Two whip antennas stand on the satellite's roof, each on a housing that lifts it off the deck and covers its cable. Please design that housing.

Datum is the 20 mm cable hole in the deck. The whip stands straight above it, with its underside 90 mm up. It has a round base of 72 mm and an M12 stud 20 mm long, which takes a 3 mm washer of 37 mm diameter and a nut 10.8 mm high from below. The free deck area is 320 x 240 mm, and its centre lies 25 mm to one side of the hole, along the long way. On its long centre line is one more hole, 16 mm wide, over a sunk screw: under one whip 125 mm from the cable hole, toward the centre and beyond, and under the other 120 mm the opposite way.

The housing is bonded to a thin aluminium skin, so no screws there. It must not disturb the whip's field. A whip weighs 0.22 kg and sees 15 g. Twelve a year.

A shell that doesn't disturb the antenna should be plastic, and twelve a year suit printing. This one is PA12 from powder, open below, so nut and washer go on before it is bonded down.

It measures 280 x 200 mm and is 88 mm high, and a 2 mm bed of adhesive under its rim brings the whip to 90 mm. The top edge is rounded to 45 mm, which leaves a flat crown of 190 x 110 mm. The whip's 72 mm base sits wholly on that, even with its 12.5 mm hole 25 mm off centre to stay above the cable hole.

The wall is 4 mm. With the washer and nut it uses 17.8 mm of the 20 mm stud, so the nut is fully engaged. The washer spreads the nut's force over the plastic.

The rim gives about 3,300 mm² of bond. On one housing it laps 3 mm over the screw hole, which costs only 26 mm². Housing and whip, some 0.7 kg, load it with 100 N at 15 g, or 0.03 MPa.

Cold in orbit is harder on the bond. For every 100 K, PA12 shrinks about 0.8% more than aluminium, so each end of the housing pulls inward by 1.1 mm, and a stiff glue would peel. A housing the full 90 mm high would leave no room for a soft one. At 88 mm, this one stands on a 2 mm bed of low-temperature silicone adhesive. That stays soft in the cold, and 1.1 mm shears it by only 55% of its thickness. Shims hold the 2 mm gap while it sets, and then come out.

The model, in CadQuery:

```python
"""Radome. The origin is on the deck, below the middle of its open foot; the cable hole lies at x = -25."""

import cadquery as cq

CLEAR = {3: 3.4, 4: 4.5, 6: 6.6, 8: 9, 10: 10.5, 12: 12.5}
RADOME, RADOME_ROUND, RADOME_WALL, WHIP_OFFSET = (280, 200, 90), 45, 4, -25  # the height is from deck to whip
RADOME_BED = 2  # soft silicone adhesive between deck and foot


def radome_form(inset):
    return (
        cq.Workplane("XY", origin=(0, 0, RADOME_BED))
        .rect(RADOME[0] - 2 * inset, RADOME[1] - 2 * inset)
        .extrude(RADOME[2] - inset - RADOME_BED)
        .edges("|Z")
        .fillet(RADOME_ROUND + 20 - inset)
        .faces(">Z")
        .edges()
        .fillet(RADOME_ROUND - inset)
    )


result = (
    radome_form(0)
    .cut(radome_form(RADOME_WALL))
    .faces(">Z")
    .workplane(origin=(WHIP_OFFSET, 0, 0))
    .hole(CLEAR[12])
)
```
